An upright links a hinged gate to the arms that carry a 44.5 kg leg orthosis, whose weight acts up to 1,020 mm ahead of it. Two steel cheek plates, 60 mm apart inside, are welded to its sides and hold the arm pivots. Measured up from the cheeks' lower edge, the gate is fixed by M10 bolts running crosswise at 44, 92, 539 and 587 mm, each inside a steel sleeve of 17.9 mm outside diameter; an arm swings past at 650 mm. It works indoors under a cover, and 40 are made a year.

Bending comes first: 44.5 × 9.81 × 1.02 = 445 N·m. A rectangular tube of 80 × 60 × 4 mm, with its 80 mm side along the load, has a modulus of about 22,000 mm³ and sees 20 MPa. Its 60 mm width is exactly the gap between the cheeks, so they lie flat on it for welding without packers.

The tube is 620 mm long. It starts 3 mm above the cheeks' edge and ends 27 mm below the swinging arm.

Four 18 mm holes go through both side walls for the bolt sleeves. They lie on the tube's centreline, where bending stress is lowest. Sawing and a drilling jig are all it needs in S235, and coating follows welding.

CAD program (FreeCAD, mm):

```python
"""Back post.

z is the height above the floor. The cheeks' lower edge, from which the brief measures, lies at z = 577.
"""

import FreeCAD as App
import Part
from FreeCAD import Vector

FORK_HALF = 30
BACK_POST_TUBE = (80, 60, 4, 8)
BACK_POST_Z = (580, 1200)
POST_SLEEVE = 18
GATE_HEIGHTS = (645, 1140)
GATE_BOLTS = (-24, 24)
Y = Vector(0, 1, 0)


def rounded_bar(width, height, radius, start, end):
    bar = Part.makeBox(width, height, end - start, Vector(-width / 2, -height / 2, start))
    if radius <= 0:
        return bar
    uprights = [e for e in bar.Edges if e.BoundBox.ZLength > (end - start) / 2]
    return bar.makeFillet(radius, uprights)


def box_tube(section, start, end):
    width, height, wall, radius = section
    outer = rounded_bar(width, height, radius, start, end)
    inner = rounded_bar(width - 2 * wall, height - 2 * wall, max(radius - wall, 0), start, end)
    return outer.cut(inner)


def drill(shape, diameter, points, way, depth):
    """Holes that start at the points and run along a way."""
    return shape.cut([Part.makeCylinder(diameter / 2, depth, p, way) for p in points])


GATE_BOLT_ZS = [z + dz for z in GATE_HEIGHTS for dz in GATE_BOLTS]


def make_back_post():
    post = box_tube(BACK_POST_TUBE, *BACK_POST_Z)
    return drill(post, POST_SLEEVE, [Vector(0, -FORK_HALF, z) for z in GATE_BOLT_ZS], Y, 2 * FORK_HALF)


result = make_back_post()
Part.show(result)
```
